This is the front bearing of a hand-cranked shaft, and it also clamps a bracket to the dial's faceplate. Distances run from the plate's front face.

- Shaft: steel, 5.96 mm, up to 120 rpm, greased for life.
- Plate: 2 mm thick with a reamed 9.5 mm hole, which must place the shaft exactly.
- Bracket leg: 1.5 mm, directly behind, with a 9.2 mm hole.
- Nut: M9 x 0.75, 2.5 mm thick.
- Rear end: at 6.4 mm behind, a face for a nylon washer 6.1 x 8 mm.
- In front: a nylon friction washer, 9.2 x 13 x 0.8 mm, rubs on a face 5 mm ahead and is centred there. Thrust is 4 to 9 N.
- Knob: hollow, 26 mm inside. Its inner floor stands 7 mm ahead, deepening to 8.3 within 9.5 mm diameter.
- Load: 100 N sideways, 32.5 mm ahead.
- 1,000 a year.

The side load far out in front asks for a long bearing, and the hollow knob has room for one. The sleeve therefore runs to 8 mm ahead of the plate, 0.3 short of the knob's floor. With the 6.4 mm behind, the bore is 14.4 mm long.

Brass runs well on steel and turns quickly. From 14 mm hexagon bar, thread, pilot and bore come from one chucking, so they share an axis. The hexagon stays as a 2 mm head for a spanner. Nickel plating finishes it.

- The pilot, 9.46 mm across, fits the reamed hole with 0.04. At 1.6 mm long it ends inside the plate.
- The thread's run-out is over by 2.8 mm, before the nut starts at 3.5.
- A 13 mm collar gives the friction face, and the 9 mm sleeve centres the washer.
- A groove in the bore, 2 mm wide and 6.8 across, stores grease.

The model, in FreeCAD:

```python
"""Panel bushing. The head bears on z = 0."""

from math import cos, radians, tan
import FreeCAD as App
import Part
from FreeCAD import Vector

FIT = 0.04  # clearance of the pilot in the plate's hole; the 5.96 shaft has the same in the bore
LEAD_IN, BREAK = 0.3, 0.2  # chamfers
PILOT_HOLE_D = 9.5
SHAFT_D = 6
BORE_D = SHAFT_D
BUSH_THREAD = 9
BUSH_L = 6.4
BUSH_NOSE_D = 8
BUSH_AF, BUSH_HEAD, PILOT_D, PILOT_L = 14, 2, PILOT_HOLE_D - FIT, 1.6
COLLAR_D, COLLAR_TOP, SLEEVE_D, SLEEVE_TOP = 13, 5, 9, 8  # above the plate's front
GREASE_D, GREASE_W = 6.8, 2


def turned(points):
    """The solid of revolution about Z of a closed profile of (radius, z) points."""
    profile = [Vector(r, 0, z) for r, z in points]
    face = Part.Face(Part.makePolygon(profile + profile[:1]))
    return face.revolve(Vector(0, 0, 0), Vector(0, 0, 1), 360)


def hexagon_blank(af, height):
    """A hexagon from z = 0 up, its corners chamfered at 30 degrees on top."""
    corner = af / 2 / cos(radians(30))
    rotation = App.Rotation(Vector(0, 0, 1), 60)
    points = [Vector(corner, 0, 0)]
    for _ in range(5):
        points.append(rotation.multVec(points[-1]))
    blank = Part.Face(Part.makePolygon(points + points[:1])).extrude(Vector(0, 0, height))
    start = af / 2 - LEAD_IN
    return blank.cut(turned([
        (start, height),
        (corner + 1, height - (corner + 1 - start) * tan(radians(30))),
        (corner + 1, height),
    ]))


head = hexagon_blank(BUSH_AF, BUSH_HEAD)
nose_chamfer = (BUSH_THREAD - BUSH_NOSE_D) / 2
body = turned([
    (0, -BUSH_L),
    (BUSH_NOSE_D / 2, -BUSH_L),
    (BUSH_THREAD / 2, -BUSH_L + nose_chamfer),
    (BUSH_THREAD / 2, -PILOT_L),
    (PILOT_D / 2 - BREAK, -PILOT_L),
    (PILOT_D / 2, -PILOT_L + BREAK),
    (PILOT_D / 2, 0),
    (COLLAR_D / 2, 0),
    (COLLAR_D / 2, COLLAR_TOP),
    (SLEEVE_D / 2, COLLAR_TOP),
    (SLEEVE_D / 2, SLEEVE_TOP - LEAD_IN),
    (SLEEVE_D / 2 - LEAD_IN, SLEEVE_TOP),
    (0, SLEEVE_TOP),
])
# the bore, with its chamfered ends and the grease groove
bore = turned([
    (0, -BUSH_L),
    (BORE_D / 2 + BREAK, -BUSH_L),
    (BORE_D / 2, -BUSH_L + BREAK),
    (BORE_D / 2, 0),
    (GREASE_D / 2, 0),
    (GREASE_D / 2, GREASE_W),
    (BORE_D / 2, GREASE_W),
    (BORE_D / 2, SLEEVE_TOP - BREAK),
    (BORE_D / 2 + BREAK, SLEEVE_TOP),
    (0, SLEEVE_TOP),
])
bushing = body.fuse(head).removeSplitter().cut(bore)

result = bushing
Part.show(result)
```
